Please design a carrying handle for a 33 kg buoy. Two people lift it, one handle each, so a handle sees 162 N. It hangs on a 4 mm polyester cord that runs through it lengthwise and pulls at both ends; a 14 mm stopper knot bears on one end and mustn't pull in. Hands are wet and often gloved. It stays outside in salt water and sun, and lies loose on a plastic flange, so it shouldn't scratch or ring. We need 96 a year.

At 162 N over a cord, a plain round toggle is enough. It is 26 mm thick and 136 mm long, which leaves room for a gloved hand. Ninety-six a year don't justify a mould, so it is printed in PA12 powder, which needs no supports in the bore and doesn't corrode.

Wet gloves need grip: two oval patches on each side are sunk 2 mm, with four ribs left standing in each. The core there is still 22 mm. With the load spread along the handle, bending is 162 × 136 / 8 = 2.8 N m, or 2.7 MPa, far below what PA12 bears.

The 8 mm bore lets the cord thread easily and rinse out. Its mouths are rounded by 2 mm so they don't saw at the cord. That opens them to 12 mm, still too small for the 14 mm knot.

The model, in CadQuery:

```python
"""Handle. A toggle along z with two ribbed oval patches on each side."""

import cadquery as cq

HANDLE_D, HANDLE_LENGTH, HANDLE_BORE = 26, 136, 8
GRIP_PATCH, GRIP_PITCH, GRIP_RIB_PITCH, GRIP_DEPTH = (32, 16), 66, 6, 2

r, half = HANDLE_D / 2, HANDLE_LENGTH / 2
patch_centres = [(0, -GRIP_PITCH / 2), (0, GRIP_PITCH / 2)]
rib_centres = [(0, z + (i - 1.5) * GRIP_RIB_PITCH) for _, z in patch_centres for i in range(4)]

ribs = (
    cq.Workplane("XZ")
    .pushPoints(rib_centres)
    .rect(GRIP_PATCH[1], GRIP_DEPTH)
    .extrude(HANDLE_D, both=True)
)
grooves = (
    cq.Workplane("XZ")
    .pushPoints(patch_centres)
    .ellipse(GRIP_PATCH[1] / 2, GRIP_PATCH[0] / 2)
    .extrude(HANDLE_D, both=True)
    .cut(ribs)
)
core = cq.Workplane("XY").cylinder(2 * half - r, r - GRIP_DEPTH)
bore = cq.Workplane("XY").cylinder(HANDLE_LENGTH, HANDLE_BORE / 2)

handle = (
    cq.Workplane("XY")
    .cylinder(HANDLE_LENGTH, r)
    .edges("%CIRCLE")
    .fillet(r / 2)
    .cut(grooves)
    .union(core)
    .cut(bore)
)
mouths = handle.faces("<Z or >Z").edges(cq.selectors.RadiusNthSelector(0))
handle = mouths.fillet(GRIP_DEPTH)

result = handle
```
